A whole hand pushes and pulls this grip, with up to 200 N, to work a steel clamp lever in a welding shop at 0 to 70 °C, often with oily gloves. It goes onto a tapered tang with rounded sides and must stay there without glue or screws: measured up from the grip's lower edge, the tang is 20.5 x 14 mm at 0, 19 x 12.5 at 66.5, a waist of 17.7 x 11.2 at 71.5, 18.9 x 12.4 at 73.5, and ends at 79.5 with 18.5 x 12, the edge of that end rounded to 4 mm. There are 110 mm of height to spare above that lower edge, and 5,000 grips are wanted a year.

With no glue or screw, the grip has to hold by its own stretch, so I mould it in TPU, which also stands oil. The socket is 1 mm smaller than the tang in both directions and 2 mm deeper, so the tang's end never bottoms. It follows the tang's waist, and the bead this leaves snaps in behind the tip.

A tight blind socket would trap air, so a flute of 2 mm radius runs up one narrow side.

Outside, the section grows from 28 x 20 at the lower edge to 31.5 x 23 at 44.5 up, then shrinks again to a domed end at about 86.5. That belly fills the palm and is also the mould's parting line, so each half draws off its own taper. Outside, only the lower end of the sunk panel is an undercut, of 0.25 mm, and the soft wall springs over it. The lower half carries the socket's core, whose waist is a deeper undercut, of 0.6 mm a side: with the upper half open, the bead stretches off over the core's tip. Walls run from about 3 at the flute to 6.5 at the belly.

CAD program (FreeCAD, mm):

```python
"""Grip, placed as on the clamp: its lower edge, the brief's 0, is at z = 128.5, and its axis at x = 20."""

import FreeCAD as App
import Part
from FreeCAD import Vector
from math import atan2, cos, degrees, radians, sin

TANG_X, TANG_W, TANG_T = 20, 20.5, 14
GRIP_ROWS = [(128.5, 28, 20, 7.5), (173, 31.5, 23, 10), (200, 29.5, 21, 10)]
GRIP_Z, HEIGHT, GRIP_EDGE = GRIP_ROWS[0][0], 215, 2
GRIP_TIGHT, GRIP_SPARE = 1, 2  # the socket is narrower and deeper than the tang
VENT_ROWS, VENT_R = [(GRIP_Z, -9), (205, -8)], 2  # z and offset of a flute that lets its air out
TANG_ROWS, TIP_R = [(GRIP_Z, 0), (195, 1.5), (200, 2.8), (202, 1.6), (208, 2)], 4
PANEL_Z, PANEL_L, PANEL_W, PANEL_DEEP = 147.5, 24, 8, 0.25


def slot(length, width, center):
    """A slot along x, given by its overall size."""
    r = width / 2
    a = length / 2 - r
    p1, p2 = center + Vector(-a, -r, 0), center + Vector(a, -r, 0)
    p3, p4 = center + Vector(a, r, 0), center + Vector(-a, r, 0)
    return Part.Wire([
        Part.LineSegment(p1, p2).toShape(),
        Part.Arc(p2, center + Vector(a + r, 0, 0), p3).toShape(),
        Part.LineSegment(p3, p4).toShape(),
        Part.Arc(p4, center + Vector(-a - r, 0, 0), p1).toShape(),
    ])


def rounded_rectangle(width, depth, r, center):
    """A rectangle with round corners."""
    a, b = width / 2 - r, depth / 2 - r
    arcs = []
    for x, y, start in (a, b, 0), (-a, b, 90), (-a, -b, 180), (a, -b, 270):
        angles = [radians(start + turn) for turn in (0, 45, 90)]
        arcs.append([center + Vector(x + r * cos(t), y + r * sin(t), 0) for t in angles])
    edges = []
    for arc, following in zip(arcs, arcs[1:] + arcs[:1]):
        edges.append(Part.Arc(*arc).toShape())
        edges.append(Part.LineSegment(arc[-1], following[0]).toShape())
    return Part.Wire(edges)


def tang(under=0, longer=0):
    """The tapered part of the lever that carries the grip."""
    *rows, (tip, tip_less) = TANG_ROWS
    top = tip + longer
    taper = Part.makeLoft([
        slot(TANG_W - less - under, TANG_T - less - under, Vector(TANG_X, 0, z))
        for z, less in [*rows, (top, tip_less)]
    ], True, True)
    return taper.makeFillet(TIP_R, [e for e in taper.Edges if e.CenterOfMass.z > top - 0.01])


(z0, _, t0, _), (z1, _, t1, _), (z2, *crown) = GRIP_ROWS
grip = Part.makeLoft([
    rounded_rectangle(*section, Vector(TANG_X, 0, z)) for z, *section in GRIP_ROWS
], True, True)
grip = grip.makeFillet(GRIP_EDGE, [e for e in grip.Edges if e.CenterOfMass.z < z0 + 0.01])

sections = []
for angle in map(radians, range(0, 90, 17)):  # dome
    center = Vector(TANG_X, 0, z2 + (HEIGHT - z2) * sin(angle))
    sections.append(rounded_rectangle(*(size * cos(angle) for size in crown), center))
dome = Part.makeLoft(sections, True, False, False, 8)
grip = grip.fuse(dome)

grip = grip.cut(tang(GRIP_TIGHT, GRIP_SPARE))
vent = Part.makeLoft([
    Part.Wire(Part.makeCircle(VENT_R, Vector(TANG_X + x, 0, z))) for z, x in VENT_ROWS
], True, True)
grip = grip.cut(vent)

lean = degrees(atan2(z1 - z0, (t0 - t1) / 2))
flank = App.Placement(Vector(TANG_X, -t0 / 2, z0), App.Rotation(Vector(1, 0, 0), lean))
upright = App.Placement(Vector(0, PANEL_Z - z0, 0), App.Rotation(Vector(0, 0, 1), 90))
panel = Part.Face(slot(PANEL_L, PANEL_W, Vector(0, 0, -PANEL_DEEP)))  # sunk panel
panel = panel.extrude(Vector(0, 0, 2 * PANEL_DEEP))
grip = grip.cut(panel.transformed((flank * upright).toMatrix()))

result = grip
Part.show(result)
```
